All return current of an electric drone comes together in this conductor, between the battery's socket and six outlets.

It lies on a flat insulating block. Datum: the block's centreline and zero mark, x along it. A rib fills the middle out to y = 0.8, and a cover's wall stands at y = 17.8. Lengthwise there is room from x = -88.5 to 70.5.

The sockets stand on top, and their pins go down through the conductor to be soldered:
- battery: 6 mm pin at x = -78, y = 8
- outlets: 4.4 mm pins at y = 5.5, x = -58, -15, 2, 19, 36 and 53

The block has pilot holes for 2.2 mm screws at y = 10, x = -66.5, -24.5 and 64. Above the conductor 2 mm must stay free under the cover for screw heads, and the cover's ceiling is 4.5 above the block.

Current: 150 A lasting, 285 A for 10 s. 20 a year.

The pins are soldered and the current is high, so I take copper, cut flat by laser and tinned. A cable harness would need six branches in the same room.

The bar is 158 x 13 x 2 mm. Two millimetres leave 2.5 under the ceiling, where 2 are asked for. Nearly all the current passes the first outlet's hole, where 8.5 x 2 = 17 mm² remains. At 285 A that is 17 A/mm², which heats copper by about 1.4 K a second, or 14 K in the 10 s allowed. At 150 A the whole bar loses less than 2 W.

Each pin hole is 0.1 mm wider than its pin, so solder can draw in while the socket still stands straight. The battery's hole leaves 2.95 mm of copper on its narrower side.

Three 2.5 mm holes near the outer edge take the screws, clear of the sockets' pins. They hold the bar down when someone pulls a plug. The corners have R1.

CAD program (OpenSCAD, mm):

```openscad
// Minus bar.

$fn = 96;

BUS_T = 2;
BUS_W = 13;
BAR_SCREW_Y = 10;
QS8 = [16, 6];  // pitch, diameter
XT90 = [11, 4.4];
OUTLETS = [
    [-78, QS8],   // pack
    [-58, XT90],  // board
    [-15, XT90],  // front right
    [2, XT90],    // rear right
    [19, XT90],   // pusher
    [36, XT90],   // rear left
    [53, XT90],   // front left
];  // x, size
CLEARANCE = 2.5;

start = -88;
end = 70;
screws = [-66.5, -24.5, 64];  // x of the screws

linear_extrude(BUS_T)
    difference() {
        translate([start, 1])
            offset(r = 1) offset(delta = -1)
                square([end - start, BUS_W]);
        for (outlet = OUTLETS)
            translate([outlet[0], outlet[1][0] / 2])
                circle(outlet[1][1] / 2 + 0.05);
        for (x = screws)
            translate([x, BAR_SCREW_Y])
                circle(CLEARANCE / 2);
    }
```
